We need the seat for a brake shoe's pivot on the rear leg of a powered walking frame. The leg is an oval aluminium tube (6061), 32 mm wide with 2 mm walls. The pivot crosses it square to the wheel's plane.

The pivot is a standard 8 mm shoulder screw with an M6 thread 11 mm long and a thin undercut neck between the two. The thread has a locking patch. Measured outward from the leg's middle plane, the brake arm that swings on it begins at 19.2 mm. Full braking puts about 800 N across the screw, centred 24 mm out. The pivot must not work loose or tilt, since the shoe has only a couple of millimetres of clearance to the tyre. It's outdoors, in wet and grit. Quantity: 6,000 a year.

If the shoulder merely stood on a face, the braking load would bend the screw's thin neck. So the shoulder goes 10 mm deep into a reamed 8 mm bore, and the thread behind it only holds it in. The thread's locking patch keeps it from working loose.

The load acts 10 mm outside the middle of that bore. Peak pressure is about 800 / (8 × 10) + 6 × 8,000 / (8 × 10²) = 70 MPa, well under the 276 MPa yield of 6061-T6.

The boss is 14 mm bar, 38 mm long. It passes through both walls of the leg and stands 3 mm proud on each side, which leaves room for a weld all round and 0.2 mm to the brake arm. Welding softens the boss, so the welded frame is solution treated, quenched and aged back to T6. Only then are seat and M6 thread cut, in line with each other. The smaller hole runs out at the far end, so chips can leave.

CAD program (CadQuery, mm):

```python
"""Brake boss. Its bore carries the shoulder of the shoe's pivot, so that the neck isn't bent."""

import cadquery as cq

BOSS_D, BOSS_OUT = 14, 19
BOSS_SEAT = 10  # how deep the brake's shoulder screw stands in its boss

boss = (
    cq.Workplane("XY")
    .circle(BOSS_D / 2)
    .extrude(BOSS_OUT, both=True)
    .faces(">Z")
    .workplane()
    .cboreHole(6, 8, BOSS_SEAT)
)

result = boss
```
